- A ring in the stator stack of a turbomolecular pump. It pinches one row of stator halves, carries the next, and surrounds a spinning blade row.
- Two per pump, so 800 a year.
- Datum: underside of the lower stator halves; up is positive.
- Lower halves: 1 mm sheet, 276 mm outside, with a solid rim from 259 mm outward. They lie on a spigot 276.24 mm across and 3 mm tall, which rises from a wider shoulder.
- Upper halves: same rim, underside at +14 mm. The ring above them reaches 2.8 mm below that level with a 276.4 mm bore, and must find a spigot there.
- Rotor blades: 256 mm across the tips, from +6.5 to +12.5 mm. They grow with heat and speed, and shift 0.25 mm at a touchdown.
- Housing: 292 mm bore, lowered over the finished stack.
- The stack is pressed together from above through a rubber ring.
- Process gas contains chlorine.

The stack is built by hand round a rotor that is already in place, so each ring should centre itself and trap loose half discs. I turn it from aluminium 6061-T6 tube, with both steps on common centres.

At the bottom, a lip with a 276.4 mm bore goes round the two halves and 2.8 mm down the spigot below. That spigot is 3 mm tall, so the lip stops 0.2 mm short of the shoulder. The clamping force therefore goes through the sheet rims and not past them.

At the top, a 276.24 mm spigot, 3 mm tall, offers the next ring the same seat. Its end face is at +14 mm and sets the height of the next row.

The 259 mm bore leaves 1.5 mm round the blade tips, for their growth and the 0.25 mm touchdown shift. The outside is 291.6 mm, so the housing slides over with 0.2 mm to spare on each side.

The ring is anodised all over, 20 µm thick, and sealed, because chlorine, with the moisture that enters whenever the pump is opened, pits bare aluminium. The sizes above are as turned. The layer grows about 10 µm on each face, so the play between spigot and lip falls from 0.16 to 0.12 mm, and the rings still slip together. The housing still clears the ring by 0.19 mm, and the next row rises by only 0.02 mm.

CAD program (OpenSCAD, mm):

```openscad
// Lower spacer. z = 0 is the lower end of the lip, 2.8 mm below the underside of the lower stator halves.
// Sizes are as turned; anodising then adds about 0.01 mm to each face.

$fn = 360;

SLIP = 0.16;
ROW_GAP = 1.5;
blade_h = 6;
vane_h = 5;
CHANNEL_D = 259;
RIM_SEAT_D = 276.4;
STACK_D = 292;
STACK_PLAY = 0.4;  // the housing stays clear of the stack, and presses it through a rubber ring
NEST = 3;
LIP = 2.8;
SHEET = 1;

module spacer(shoulder, spigot_d, top) {
    outside = (STACK_D - STACK_PLAY) / 2;
    spigot = spigot_d / 2;
    seat = RIM_SEAT_D / 2;
    channel = CHANNEL_D / 2;

    translate([0, 0, LIP])
        rotate_extrude()
            polygon([
                [outside, -LIP],
                [outside, shoulder],
                [spigot, shoulder],
                [spigot, top],
                [channel, top],
                [channel, SHEET],
                [seat, SHEET],
                [seat, -LIP]
            ]);
}

tier = vane_h + blade_h + 2 * ROW_GAP;

spacer(tier - NEST, RIM_SEAT_D - SLIP, tier);
```
